The covers of a bench analyser are 3 mm sheet and may show no fixings on their outer faces. This small part sits behind a cover and gives a screw or a magnet something to hold. One design serves every place.

- It attaches to the flat inside of a PC-ABS or painted aluminium cover, without a mark outside. In the lid its whole length can lie on the cover. On the panels, which take 14 of the blocks, the screw's end stands out past the panel's edge, by 15.5 mm at the top and 10.5 mm at the bottom.
- An M4 screw enters parallel to the cover, on an axis 11 mm from the cover's inner face, and reaches 8 to 11 mm in.
- In the lid, the same end carries a magnet up to 12 mm across, or meets a 10 mm rubber bumper, centred on that axis.
- Along the axis there is room for 43 mm.
- Worst load: someone pulls the open lid with 50 N, 414 mm from its hinge. Two straps with a lever of 86 mm stop it, so each pulls the screws at its two ends, one in the lid and one at the top of a side panel, with about 120 N, at a slant.
- Twenty go into each instrument, 8,000 a year.

With no marks allowed outside, the block is bonded on, and its size follows from the glue. The strap's block at the top of a side panel has the least of it: 24.5 of its 40 mm lie on the panel, so 120 N shears the bond at 120 / (16 x 24.5) = 0.31 MPa. The screw stands 11 mm off that face, so the pull also peels it, at worst by 120 x 11 / (24.5 x 16² / 6) = 1.26 MPa, if it acts across the screw. It then twists the bond in its own plane too, with a lever of 15.5 + 24.5 / 2 = 27.75 mm, which adds 120 x 27.75 x 14.6 / 27,970 = 1.7 MPa of shear at the corners. A structural acrylic adhesive shears at 5 MPa or more on ABS, so the joint holds. A block 20 mm long would keep only 4.5 mm on the panel, and see over five times the peel.

ABS bonds well to PC-ABS covers and is strong enough for the thread. Over 8 mm of engagement the load is 120 / (π x 3.3 x 8) = 1.4 MPa. The thread is 13 mm deep, 2 mm more than the longest screw needs, with room for the tap below.

The section is 16 x 18 mm. It leaves at least 5 mm of plastic beside the thread and an end face that holds a 12 mm magnet. A plain block like this needs no mould: it is sawn from bar, drilled and tapped.

The model, in build123d:

```python
"""Fixing block. The origin is at the mouth of the screw hole, with z out of it; the face at y = -11 is bonded to the cover."""

from build123d import *

TOP = (Align.CENTER, Align.CENTER, Align.MAX)
CUT = Mode.SUBTRACT
PITCH = {3: 0.5, 4: 0.7, 5: 0.5, 6.35: 0.907, 10: 0.75, 12: 1, 24: 1.5}  # M5, M10, M12 and M24 are fine; 6.35 is 1/4-28 UNF
BLOCK_SIZE, BLOCK_REACH = (16, 18, 40), 11


def drill(places, d, depth):
    with Locations(*places):
        Cylinder(d / 2, depth, align=TOP, mode=CUT)


def tap(places, d, depth):
    """A blind thread, with room for the tap below it."""
    drill(places, d, depth)
    drill(places, d - PITCH[d], depth + 3 * PITCH[d])


def block(x0, x1, y0, y1, z0, z1, mode=Mode.ADD):
    with Locations((x0, y0, z0)):
        Box(x1 - x0, y1 - y0, z1 - z0, align=Align.MIN, mode=mode)


w, d, h = BLOCK_SIZE
with BuildPart() as fix:
    block(-w / 2, w / 2, -BLOCK_REACH, d - BLOCK_REACH, -h, 0)
    tap([Pos()], 4, 13)

result = fix.part
```
